A surgical cart's lifting mast runs on a rail at each side, inside a steel column. This part ties one side's two rail blocks and its safety clamp to the column.
1. Distances are from the column's axis. The column's milled outer seat lies at 149 mm, and its wall is 7 mm thick there. The seat is 110 mm wide and runs from 695 mm above the floor to the column's end.
2. Three windows, 60 mm wide and 62 mm high with 5 mm corner radii, are centred 760, 870 and 980 mm above the floor. Round each, the wall has four M6 threads, 82 mm apart across and 70 mm apart in height. The column ends at 1,030 mm.
3. Behind them, the faces of block, clamp and block lie nominally at 140 mm. Each has four M8 threads, 11 mm deep, on a 40 mm square.
4. Each block pushes with 5.9 kN to the front or rear, the upper against the lower. The clamp holds 4.5 kN vertically.
5. The true gap between seat and blocks varies from column to column, and the rails may have no play.
6. It is fitted from outside. 40 a year.

The block faces lie 2 mm inside the column's wall, so a flat plate cannot touch them. I mill the part from steel plate, 100 x 325 x 16 mm, with three pads 10 mm high that reach through the windows. The pads are skimmed to the gap measured on each column, which takes out the play without shims. The nominal gap is 9 mm, and pads only that high would leave play wherever it is wider, by the whole difference. The extra 1 mm is there to be skimmed, and serves gaps of up to 10 mm.

The pads are 59.9 mm wide in 60 mm windows, so the front-to-rear force goes into the window's side and does not shear screws. On 7 mm of wall and about 46 mm of straight edge, 5.9 kN is 18 MPa. Vertically they have 2 mm of room at each end; there the clamp's 4.5 kN is held by friction under twelve M6 screws, 375 N each.

Twelve M8 screws hold the blocks and clamp. All heads are sunk from the outside, and the steel is blackened.

The part in CadQuery (millimetres):

```python
"""Guide plate."""

import cadquery as cq

COLUMN_TUBE = (300, 150, 8)
MAST_TUBE = (200, 100, 10)
COLUMN_TOP = 1030
LIFT_BLOCKS_Z = (760, 980)
LIFT_GUIDE_HIGH = 42
LIFT_CLAMP_Z = sum(LIFT_BLOCKS_Z) / 2
GUIDE_PADS_Z = (LIFT_BLOCKS_Z[0], LIFT_CLAMP_Z, LIFT_BLOCKS_Z[1])
RAIL_SEAT = 2
GUIDE_PLATE, GUIDE_SEAT, GUIDE_WINDOW = (100, 705, 16), 1, 60  # width, bottom, thickness
PAD_STOCK = 1  # on the pads' height over the nominal gap, for skimming
CLEAR = {2: 2.4, 3: 3.4, 4: 4.5, 5: 5.5, 6: 6.6, 8: 9, 10: 11, 12: 13.5, 16: 17.5}


def grid(xs, ys, about=(0, 0)):
    return [(about[0] + x, about[1] + y) for x in xs for y in ys]


def corners(w, h, about=(0, 0)):
    return grid((-w / 2, w / 2), (-h / 2, h / 2), about)


LIFT_BLOCK_SCREWS = corners(40, 40)
GUIDE_BLOCK_SCREWS = [(y, z + at) for at in GUIDE_PADS_Z for y, z in LIFT_BLOCK_SCREWS]
GUIDE_SCREWS = grid((-41, 41), [at + z for at in GUIDE_PADS_Z for z in (-35, 35)])


def counterbore(body, m, mouth, seat, points):
    """For an ISO 4762 screw whose head bears on seat."""
    head = {3: 6, 4: 8, 5: 9.5, 6: 11, 8: 14}[m]
    return (
        body.copyWorkplane(cq.Workplane("XY", origin=(0, 0, mouth)))
        .pushPoints(points)
        .cboreHole(CLEAR[m], head, mouth - seat)
    )


GUIDE_FACE, GUIDE_BACK = MAST_TUBE[0] / 2 - RAIL_SEAT + LIFT_GUIDE_HIGH, COLUMN_TUBE[0] / 2 - GUIDE_SEAT + GUIDE_PLATE[2]


def make_guide_plate():
    """Its pads reach through the column's wall to two blocks and a clamp, and bear on the windows' sides. They are drawn with their stock, and are skimmed to the gap that is measured. Drawn lying down: y is the height above the floor, and z runs outward from the column's axis."""
    wide, bottom, thick = GUIDE_PLATE
    guide = (
        cq.Workplane("XY", origin=(0, 0, GUIDE_BACK - thick))
        .center(0, (bottom + COLUMN_TOP) / 2)
        .rect(wide, COLUMN_TOP - bottom)
        .extrude(thick)
        .edges("|Z")
        .fillet(6)
    )
    pads = (
        cq.Workplane("XY", origin=(0, 0, GUIDE_FACE - PAD_STOCK))
        .pushPoints([(0, z) for z in GUIDE_PADS_Z])
        .rect(GUIDE_WINDOW - 0.1, GUIDE_WINDOW - 2)
        .extrude(GUIDE_BACK - thick - (GUIDE_FACE - PAD_STOCK))
        .edges("|Z")
        .fillet(6)
    )
    guide = guide.union(pads)
    guide = counterbore(guide, 8, GUIDE_BACK, GUIDE_BACK - 9, GUIDE_BLOCK_SCREWS)
    guide = counterbore(guide, 6, GUIDE_BACK, GUIDE_BACK - 7, GUIDE_SCREWS)
    return guide


result = make_guide_plate()
```
